A foam fin is plugged on and pulled off by hand at every flight, and foam alone would wear out at once. Design the lining between fin and post.

Datum: the hub's top face, on the post's axis. The post is 3 mm across and 21.5 mm long. Near its tip, centred 19.65 mm up, it carries a rubber ring of 3.5 mm outside diameter and 1 mm section, which should hold the fin down. A 1 mm key pin stands 3 mm out of the hub, 2.9 mm behind the axis, so that the fin goes on one way only.

The fin is about 7 mm thick at the root and 6.4 mm at 22 mm up. The air pushes sideways with 1.2 N, 46 mm up. The servo can stall at 0.07 N m against a held fin. 300 a year.

The ring sets the length. At 19.9 mm the socket ends just above the ring's middle, so the ring squeezes through the 3.05 mm bore, springs out into the countersink at the top and pulls the fin down on its hub. Both countersinks are 3.85 mm wide; the lower one leads the post in.

Outside it is 5 mm, which leaves a wall of nearly 1 mm and fits inside the fin with foam to spare. Over the full length the air's 55 N mm comes to about 3 N at the upper end.

A lobe, 2.8 mm across and 5 mm long, surrounds the key's hole of 1.05 mm. It also keys the socket in the foam. At stall the key presses with 70 / 2.9 = 24 N on 1 x 3 mm, or 8 MPa, which PA12 takes.

A round socket with that lobe alone doesn't stop a fin that is put on back to front: it reaches 2.5 mm from the axis and the pin begins at 2.9 - 0.5 = 2.4 mm, so the pin catches 0.1 mm of rim at most and sinks into the foam beside it. So there is a second lobe, 2 mm across and 2 mm long and without a hole, 2.9 mm ahead of the axis. That covers the 1 mm pin, and a fin turned the wrong way stays 3 mm above its hub. The fin's designer is asked for a recess to match, 2.1 mm across and 2 mm deep. The second lobe is smaller than the first, or the socket could be glued into the fin back to front; as it is, the first lobe is too wide for the front recess, and a socket turned the wrong way stands 5 mm out of the foam.

PA12 slides well on a metal post. The shape is powder-printed, and the two close holes are drilled to size.

The part in CadQuery (millimetres):

```python
"""Fin socket. One countersink leads the post in; its O-ring bears on the other."""

import cadquery as cq

PLAY = 0.05
GLUE = 0.1  # bond line
FIN_KEY_D, FIN_KEY_L, FIN_KEY_Y = 1, 6, 2.9  # a pin in its hub: the fin goes home in one position only
FIN_SOCKET_D, FIN_SOCKET_L, FIN_SOCKET_BORE, FIN_SOCKET_SINK = 5, 19.9, 3.05, 3.85
FIN_LOBE_D, FIN_LOBE_L = 2.8, 5  # on the socket, round the key's hole
FIN_STOP_D, FIN_STOP_L = 2, 2  # solid lobe in front, which meets the key if the fin is put on back to front


def drilled(place, d, depth):
    """What a twist drill takes out below place, its point included."""
    hole = (
        cq.Workplane("XZ")
        .polyline([(0, d), (0, -depth - 0.3 * d), (d / 2, -depth), (d / 2, d)])
        .close()
        .revolve(360, (0, 0), (0, 1))
    )
    return hole.val().moved(place)


FIN_KEY = cq.Location((0, FIN_KEY_Y, 0), (0, 1, 0), 180)

key_hole = drilled(FIN_KEY, FIN_KEY_D + PLAY, FIN_KEY_L / 2 + 0.5)
lobe = cq.Workplane("XY").center(0, FIN_KEY_Y).circle(FIN_LOBE_D / 2).extrude(FIN_LOBE_L)
stop = cq.Workplane("XY").center(0, -FIN_KEY_Y).circle(FIN_STOP_D / 2).extrude(FIN_STOP_L)

socket = (
    cq.Workplane("XY")
    .circle(FIN_SOCKET_D / 2)
    .extrude(FIN_SOCKET_L)
    .faces(">Z")
    .edges()
    .chamfer(2 * GLUE)
    .union(lobe)
    .union(stop)
    .faces(">Z")
    .workplane(origin=(0, 0, FIN_SOCKET_L))
    .cskHole(FIN_SOCKET_BORE, FIN_SOCKET_SINK, 90)
    .faces("<Z")
    .workplane(origin=(0, 0, 0))
    .cskHole(FIN_SOCKET_BORE, FIN_SOCKET_SINK, 90)
    .cut(key_hole)
)

result = socket
```
